The work on a hand arbor press rests on this piece while the ram pushes a shaft out of it. Positions are from the pin on which it sits.

- Base: a flat seat with a 12 mm pin, 10 mm high. The ram's axis is 46 mm in front of the pin.
- Below the ram the base has an open fork, 36 mm wide.
- Shafts of 18 to 32 mm must hang through on the ram's axis, with the work supported on both sides within 5 mm of the shaft.
- The user changes from one shaft size to another without tools or loose parts.
- A lever sweeps past 73 mm to the right of the pin.
- Force: 13.3 kN, shared by the two sides.
- 1,500 a year, in an oily workshop.

One disc that turns on the pin replaces a set of loose plates. It has four open slots, 20, 26, 30 and 36 mm wide, and the user turns the right one under the ram. Each runs in far enough for a shaft of its own width to stand on the ram's axis. The worst case is a shaft just too big for its slot, which leaves 4.5 mm to the next one's edge, with draft and chamfer counted.

The disc is 140 mm across and so clears the lever by 3 mm. With the 20 mm slot in front, its lips overhang the fork by 8 mm. If only 30 mm of a lip shares the load, 6.65 kN bends it at about 33 MPa at 18 mm thick, which suits grey cast iron.

It is sand-cast with its slots, with 1.5° of draft, then faced on both sides. The 13 mm hole is loose on the pin, which only centres the disc and ends 8 mm below its top; the seat takes the force.

The part in FreeCAD (millimetres):

```python
"""Anvil."""

import math

import FreeCAD as App
import Part
from FreeCAD import Vector

DRAFT = 1.5
CHAMFER = 1
FACE_STOCK = 2
ANVIL_D = 140
ANVIL_T = 18
SLOTS = [(36, 24), (26, 30), (30, 30), (20, 36)]
CORNER_R = 2
PIN_HOLE = 13


def outline(z, inset):
    """The slotted disc at height z, drawn in by inset all round."""
    disc_r = ANVIL_D / 2 - inset
    corner_r = CORNER_R - inset
    slots = []
    for k, (width, end) in enumerate(SLOTS):
        angle = 90 * (k - 1)
        half = width / 2 + inset
        r = end + width / 2

        # centre of the rounded corner at the slot mouth
        reach = ANVIL_D / 2 - CORNER_R
        v = width / 2 + CORNER_R
        u = math.sqrt(reach**2 - v**2)
        toward_mid = Vector(u / reach, v / reach - 1, 0).normalize()
        mid_u = u + corner_r * toward_mid.x
        mid_v = v + corner_r * toward_mid.y
        rim_u = u * disc_r / reach
        rim_v = v * disc_r / reach
        diagonal = disc_r * math.sqrt(0.5)

        points = [
            (rim_u, -rim_v),
            (mid_u, -mid_v),
            (u, -half),
            (r, -half),
            (r - half, 0),
            (r, half),
            (u, half),
            (mid_u, mid_v),
            (rim_u, rim_v),
            (diagonal, diagonal),
        ]
        c = math.cos(math.radians(angle))
        s = math.sin(math.radians(angle))
        slots.append([Vector(x * c - y * s, x * s + y * c, z) for x, y in points])

    edges = []
    for k, p in enumerate(slots):
        following = slots[(k + 1) % len(slots)]
        edges += [
            Part.Arc(p[0], p[1], p[2]).toShape(),
            Part.LineSegment(p[2], p[3]).toShape(),
            Part.Arc(p[3], p[4], p[5]).toShape(),
            Part.LineSegment(p[5], p[6]).toShape(),
            Part.Arc(p[6], p[7], p[8]).toShape(),
            Part.Arc(p[8], p[9], following[0]).toShape(),
        ]
    return Part.Wire(edges)


def draft_inset(z):
    """Draft runs from the cast face, FACE_STOCK below the finished one."""
    return (z + FACE_STOCK) * math.tan(math.radians(DRAFT))


# The chamfer is measured along the drafted wall and across the top face
chamfer_z = ANVIL_T - CHAMFER * math.cos(math.radians(DRAFT))

anvil = Part.makeLoft(
    [
        outline(0, draft_inset(0)),
        outline(chamfer_z, draft_inset(chamfer_z)),
        outline(ANVIL_T, draft_inset(ANVIL_T) + CHAMFER),
    ],
    True,
    True,
)
anvil = anvil.cut(Part.makeCylinder(PIN_HOLE / 2, ANVIL_T + 2, Vector(0, 0, -1)))

result = anvil
Part.show(result)
```
